A training drone's sprung undercarriage is screwed up against its 3 mm plywood floor, which needs stiffening from below. The floor is 114 mm wide between the pod's walls. From the undercarriage's centre, four M4 tee nuts come down through the floor at x ±30, y ±11 mm, with barrels 5.6 mm in diameter and 8 mm long. Two knurled M3 inserts, 4.6 mm in diameter and 5.5 mm long, come down at (-17, -13) and (51, -13) and should grip here too. The undercarriage's flat top bears underneath as far as x ±44. The worst landing is on one wheel: 300 N upwards, 155 mm from the centre. We need 100 a year.

One wheel's 300 N tips the undercarriage about the end of its flat top and pulls on the far pair of screws: 300 × (155 - 44) / (44 + 30) = 450 N, or 225 N each. The floor alone is too thin to spread that.

The plate is 6 mm plywood, cut by laser and bonded under the floor over its full 114 mm, so the load reaches the floor's joints with both walls. With the floor it makes a 9 mm stack. The 8 mm barrels end inside it, and the screws clamp the undercarriage against wood. With a plate thinner than 5 mm the barrels would touch the metal first.

At 44 mm from front to rear it leaves 8 mm of wood between the tee nuts' holes and the edges. Those holes are 5.8 mm, so that barrels already set by the floor pass freely. The two insert holes are 4.6 mm, the barrels' own size, so the knurls bite.

The part in OpenSCAD (millimetres):

```openscad
// Gear plate.

$fn = 96;

SIDES = [-1, 1];
PLY = 3;
THICK_PLY = 6;
PLAY = 0.2;  // of a tee nut's barrel in its hole
FLANGED_3 = [4.6, 8];  // barrel and flange of the knurled M3 inserts for plywood
TEE_NUT = [5.6, 8, 15, 1];  // M4: barrel and its length, flange and its thickness
POD_HALF = 60;
INNER = POD_HALF - PLY;
FORMER_WINDOW_R = 4;
GEAR_Y = 34;
GEAR_PLATE_W = 44;
GEAR_BOLT_AT = [30, 11];
BOARD_INSET = 4;
POWER_BOARD = [76, 50];
POWER_AT = [17, 42];
GEAR_BOLTS = [for (side = SIDES, end = SIDES) [side * GEAR_BOLT_AT[0], GEAR_Y + end * GEAR_BOLT_AT[1]]];

// the power board's lower two bolts
POWER_BOLTS = [for (x = SIDES) POWER_AT + [x * (POWER_BOARD[0] / 2 - BOARD_INSET), BOARD_INSET - POWER_BOARD[1] / 2]];

module rounded_rectangle(size, r) {
    offset(r = r)
        square([size[0] - 2 * r, size[1] - 2 * r], center = true);
}

module holes(places, d) {
    for (p = places)
        translate([p[0], p[1] - GEAR_Y])
            circle(d = d);
}

module plate() {
    linear_extrude(height = THICK_PLY)
        difference() {
            rounded_rectangle([2 * INNER, GEAR_PLATE_W], FORMER_WINDOW_R);
            holes(GEAR_BOLTS, TEE_NUT[0] + PLAY);
            holes(POWER_BOLTS, FLANGED_3[0]);
        }
}

plate();
```
